A visitor looking at the robot from the front should see its name across the hips, not the ends of two gear shafts. The part that carries the name stands on four M4 posts, 40 mm before the pelvis wall. Measured from the middle of the hip axes, the posts are at x ±122, z 82 and 166. Behind it, the pinion bearings with their keepers lie within 25 mm of x ±77, z 122, and a window in the wall spans x ±40, z 78 to 152; all of these are to be hidden. The wall is 260 mm wide. Above, the chest turns 30° each way with its lowest edge at z 182. The only load is a hand leaning on it, in a dry room. One a year.

Nothing here asks for more than a flat sheet. I cut it by laser from 2 mm 5052-H32, which needs no bend because the posts already hold it off the wall.

It measures 264 × 104 mm. The width laps the 260 mm wall by 2 mm on each side, so the wall's edge does not show from the front. In height it runs from z 71 to 175: that covers both bearings and the window, and leaves 7 mm below the turning chest.

Four 4.5 mm holes take button screws. They lie 9 to 11 mm from the edges, so the posts support the corners, where a hand would otherwise bend the sheet. The corners are rounded to 2 mm. The large plain face is left free for the lettering.

The model, in build123d:

```python
"""Name plate. x and y are the brief's x and z, from the middle of the hip axes; the back lies on z = 0 and the lettered face looks along +z."""

from build123d import *

CLEARANCE = {2: 2.4, 3: 3.4, 4: 4.5, 5: 5.5, 6: 6.6}  # ISO 273 medium
NAME_PLATE, NAME_PLATE_Z, NAME_POSTS = (264, 104), 123, [(x, z) for x in (-122, 122) for z in (82, 166)]
PANEL_T = 2
size = NAME_PLATE
z = NAME_PLATE_Z
posts = NAME_POSTS

with BuildPart() as plate:
    with BuildSketch():
        with Locations((0, z)):
            RectangleRounded(*size, 2)
        with Locations(*posts):
            Circle(CLEARANCE[4] / 2, mode=Mode.SUBTRACT)
    extrude(amount=PANEL_T)

result = plate.part
```
